- Bearing for a flat steel link in a small gripper.
- Datum: the face of the plate on which it stands.
- The link is 1.5 mm thick with a 4.4 mm hole, and must run 0.5 mm above the plate. Its rounded end is 6.8 mm across.
- An M3 screw passes through link and plate, with a 0.5 mm nylon washer under its head and a locking nut behind the plate.
- End play of the link: about 0.04 mm, although sheet thickness varies by more than that. A school pupil sets it with a screwdriver and a spanner.
- Side load up to 200 N; the link swings less than a quarter turn, dry.
- Six per gripper, 6,000 a year.

The end play is smaller than the scatter of the sheet, so no fixed sleeve length can give it. I make the play adjustable instead: the sleeve is tapped M3 and shorter than the stack. Its journal stands 1.35 mm above the flange, less than the 1.5 mm link, so the washer always meets the link first. The pupil turns the screw tight and then back by about a fifth of a turn; the nut takes up the slack of the thread, and locks screw and sleeve together.

The flange is 0.5 mm thick, which sets the link's height, and 6.8 mm across to match the link's end. The journal is 4.2 mm, 0.2 mm smaller than the hole. Under 200 N it is pressed with 200 / (4.2 × 1.35) = 35 N/mm², modest for brass against steel.

Free-cutting brass C360 runs dry against steel. At 6,000 a year the sleeve is turned and tapped from bar in one chucking, then tumbled to take off the burrs.

CAD program (FreeCAD, mm):

```python
"""Pivot sleeve. A link turns on it. It is tapped, and its journal is shorter than the link is thick: the screw sets the end play, and the nut locks screw and sleeve together"""

import FreeCAD as App
import Part
from FreeCAD import Vector

M3 = 3
LINK_END_R = 3.4
SLEEVE_D = 4.2
SLEEVE_FLANGE_D = 2 * LINK_END_R
SLEEVE_FLANGE = 0.5
SLEEVE_LENGTH = 1.85


def sleeve_profile(length=SLEEVE_LENGTH):
    """(radius, height) from the small end to the flange's back at z = 0."""
    return [(SLEEVE_D / 2, length), (SLEEVE_D / 2, SLEEVE_FLANGE), (SLEEVE_FLANGE_D / 2, SLEEVE_FLANGE), (SLEEVE_FLANGE_D / 2, 0)]


profile = sleeve_profile()
bore = M3

points = [Vector(r, 0, z) for r, z in profile + [(bore / 2, profile[-1][1]), (bore / 2, profile[0][1])]]
section = Part.Face(Part.makePolygon(points + [points[0]]))

result = section.revolve(Vector(0, 0, 0), Vector(0, 0, 1), 360)
Part.show(result)
```
